Photoresist passes between a PTFE manifold and a plug-on filter through three short connectors. Design one that serves all three. Datum: manifold's front face z = 0, filter toward +z; mm.

- Manifold socket: 8.3 bore, 8 deep, with a counterbore 10 x 1.6 at its mouth.
- A steel plate, 1.5 thick with an 8.5 hole, is screwed onto the manifold's face afterwards and may retain the connector.
- Filter socket: 8.3 bore; its face stands at z 9 and it accepts 7.
- The filter swings off on a radius of 64.5, tilting about 6° as it leaves, and drags each connector with up to 27 N.
- Liquid: resist in PGMEA solvent at 172 kPa, up to 100 cP. No metal may touch it.
- Filter changes every few months, without tools.
- 4,500 a year.

PTFE resists the solvent and gives a little when the filter tilts. I turn it, because PTFE does not flow into an injection mould.

The body is 8.2 across, 0.1 under both sockets, with a 3.5 bore. Near each end a groove 5.8 across and 2 wide takes a 5.5 x 1.5 O-ring. The gap is (8.3 - 5.8)/2 = 1.25, so the cord is squeezed 17%. Under the grooves 1.15 of wall remains.

It reaches z 16 to fill the filter's 7. The tail is 7 long, 1 short of the manifold's floor, so it cannot bottom. A collar 9.8 x 1.5 sits in the counterbore behind the steel plate. The plate holds it on a ring of 19 mm², so 27 N presses with 1.4 MPa.

The filter end is rounded to 0.8 to ease the tilted socket on and off; the tail has a small lead-in cone.

The model, in FreeCAD:

```python
"""Port. A male filter port; the filter's sockets and the manifold's are 8.3 across, and squeeze its O-rings 17%. z = 0 is the manifold's front face."""

import FreeCAD as App
import Part
from FreeCAD import Vector

PORT_D, PORT_BORE, PORT_L, PORT_TAIL, PORT_FLANGE = 8.2, 3.5, 16, 7, (9.8, 1.5)
PORT_GROOVE = (5.8, 2)
RING_BACK = 2.2
PORT_RINGS = (PORT_L - RING_BACK, RING_BACK - PORT_TAIL)


def turned(*corners):
    """A profile of (radius, z), revolved."""
    points = [Vector(u, 0, v) for u, v in corners]
    face = Part.Face(Part.makePolygon(points + points[:1]))
    return face.revolve(Vector(0, 0, 0), Vector(0, 0, 1), 360)


def sealed_end(tip):
    """The profile of a plug for a socket of 8.3, upward from its tip: a lead-in and the O-ring's groove."""
    r, root, (low, high) = PORT_D / 2, PORT_GROOVE[0] / 2, (tip + RING_BACK + s * PORT_GROOVE[1] / 2 for s in (-1, 1))
    return [(r - 0.3, tip), (r, tip + 0.6), (r, low), (root, low), (root, high), (r, high)]


r, (root, width), (collar, thick) = PORT_D / 2, PORT_GROOVE, PORT_FLANGE
low, high = (PORT_RINGS[0] + s * width / 2 for s in (-1, 1))
port = turned((PORT_BORE / 2, -PORT_TAIL), *sealed_end(-PORT_TAIL), (r, -thick), (collar / 2, -thick), (collar / 2, 0), (r, 0),
              (r, low), (root / 2, low), (root / 2, high), (r, high), (r, PORT_L), (PORT_BORE / 2, PORT_L))
rim = [e for e in port.Edges
       if abs(e.CenterOfMass.z - PORT_L) < 1e-4 and abs(e.Curve.Radius - r) < 1e-4]
port = port.makeFillet(0.8, rim)

result = port
Part.show(result)
```
